- Job: lower half of a dry, welded underwater hull; 40 a year.
- Datum: underside, at the centre of a vertical well 95.25 mm square that passes through and is welded in. Nose is −y.
- The upper shell meets it at the nose (y −318) and tail (y 344), 61 mm up. Between y −160 and 160 that shell is 576 mm wide and rests on side walls 199.65 mm up.
- Four corner frames, inner faces 391.9 mm apart, start at y ±160; their lower end corners are cut off 30 × 30.
- Cross bulkheads leave bays of 93, 108 and 93 mm between y −160 and 160; two stiffeners, 82 mm apart, run from there to the tail.
- A round sensor pad, 92 mm across, sits in the right wall at y 0, 104 mm up.
- A drain boss, 22.2 mm across, sits square to the nose's sloping corner, on the centreline.
- Sea at 3 bar outside.

The floor has to keep out 3 bar with as few welded seams as possible. I make bottom, sloping ends and both side walls from one piece of 6.35 mm 5052 plate, which folds and welds well and stands sea water.

The thickness follows from the run ahead of the front bulkhead, 128 mm to the nose's fold: 0.3 × 128² / (2 × 6.35²) = 61 MPa. Behind, the stiffeners leave panels about 150 mm square, held on four sides, at some 52.

The blank is a cross. Its arm from nose to tail is 391.9 mm wide, to pass between the corner frames, and its arm across folds up into the side walls. All bends have a 10 mm inner radius. The openings for well and sensor pad are 0.3 mm over size, so that those parts drop in and can be welded round. The drain's hole lies in a slope, so it is drilled after folding, square to the face.

The model, in build123d:

```python
"""Floor. The floor, with the lower chamfers and both sponson walls folded up. Its underside lies at z = 82, and the well's centre at x = y = 0."""

import math
from collections import namedtuple
from build123d import *

T6 = 6.35
T19 = 19.05
WELD_GAP = 0.3
SKIN, SKIN_R = T6, 10
FLOOR_Z, SEAM_Z, DECK_Z = 82, 143, 288
NOSE_Y = 318
TAIL_Y = 344
LOW_CHAMFER = 30
FRAME_X, SPONSON_X, SPONSON_Y = 215, 288, 160
SKIN_X = FRAME_X - T19
EYE_BOSS_D = 22.225
GAUGE_Z = 186
GAUGE_PAD_D = 92
WELL_W = 95.25
Bore = namedtuple("Bore", "at along d depth thread length flat fit sink", defaults=(None, 0, False, False, 0))


def chamfered(points):
    """The corners of a turned section (radius, z); a third number breaks that corner."""
    out = []
    for before, (r, z, *size), after in zip(points[-1:] + points, points, points[1:] + points[:1]):
        for other in (before, after) if size else ():
            step = size[0] / math.dist((r, z), other[:2])
            out.append((r + (other[0] - r) * step, z + (other[1] - z) * step))
        out += [] if size else [(r, z)]
    return out


def outline(points, plane=Plane.XY):
    """A polygon; a third number rounds that corner."""
    with BuildSketch(plane) as sketch:
        Polygon(*[p[:2] for p in points], align=None)
        for x, y, radius in (p for p in points if len(p) == 3):
            fillet(sketch.vertices().sort_by_distance((x, y, 0))[0], radius)
    return sketch.sketch


def section(points):
    return outline(chamfered(points), Plane.XZ)


def folded(points, t, r, plane):
    """The section of a sheet whose outer face runs anticlockwise through the points."""
    spots = [Vector(*p) for p in points]
    normals = [Vector(a.Y - b.Y, b.X - a.X).normalized() for a, b in zip(spots, spots[1:])]
    inner = [p + (m + n) * (t / (1 + m.dot(n))) for p, m, n in zip(spots, normals[:1] + normals, normals + normals[-1:])]
    side = lambda line, radius: [(p.X, p.Y, radius) if 0 < k < len(line) - 1 else (p.X, p.Y) for k, p in enumerate(line)]
    return outline(side(spots, r + t) + side(inner, r)[::-1], plane)


def drillings(bores):
    """The metal that drills and taps take out, threads at their major diameter."""
    tools = []
    for b in bores:
        point = 0 if b.flat else b.d / 2 / math.tan(math.radians(59))
        mouth = [(b.thread.d / 2, 0), (b.thread.d / 2, b.length), (b.d / 2, b.length)] if b.thread else [(b.d / 2 + b.sink, 0), (b.d / 2, b.sink)]
        corners = list(dict.fromkeys([(0, 0), *mouth, (b.d / 2, b.depth), (0, b.depth + point)]))
        tools.append(Plane(b.at, z_dir=b.along) * Solid.revolve(section(corners).face(), 360, Axis.Z))
    return tools


FLOOR_LINE = [(-NOSE_Y, SEAM_Z), (-NOSE_Y, FLOOR_Z + LOW_CHAMFER), (LOW_CHAMFER - NOSE_Y, FLOOR_Z), (TAIL_Y - LOW_CHAMFER, FLOOR_Z), (TAIL_Y, FLOOR_Z + LOW_CHAMFER), (TAIL_Y, SEAM_Z)]
SPONSON_LINE = [(-SPONSON_X, DECK_Z - SKIN), (-SPONSON_X, FLOOR_Z), (SPONSON_X, FLOOR_Z), (SPONSON_X, DECK_Z - SKIN)]
DRAIN_AT, DRAIN_WAY = (0, LOW_CHAMFER / 2 - NOSE_Y, FLOOR_Z + LOW_CHAMFER / 2), Vector(0, -1, -1).normalized()
FLOOR_BORES = [Bore(DRAIN_AT, tuple(-DRAIN_WAY), round(EYE_BOSS_D + WELD_GAP, 1), SKIN)]

with BuildPart() as part:
    extrude(folded(FLOOR_LINE, SKIN, SKIN_R, Plane.YZ), SKIN_X, both=True)
    extrude(folded(SPONSON_LINE, SKIN, SKIN_R, Plane.XZ), SPONSON_Y, both=True)
    with BuildSketch(Plane.XY.offset(FLOOR_Z)):
        Rectangle(WELL_W + WELD_GAP, WELL_W + WELD_GAP)
    extrude(amount=SKIN, mode=Mode.SUBTRACT)
    with BuildSketch(Plane.YZ.offset(-SPONSON_X)):
        with Locations((0, GAUGE_Z)):
            Circle((GAUGE_PAD_D + WELD_GAP) / 2)
    extrude(amount=SKIN, mode=Mode.SUBTRACT)
    add(drillings(FLOOR_BORES), mode=Mode.SUBTRACT)

result = part.part
```
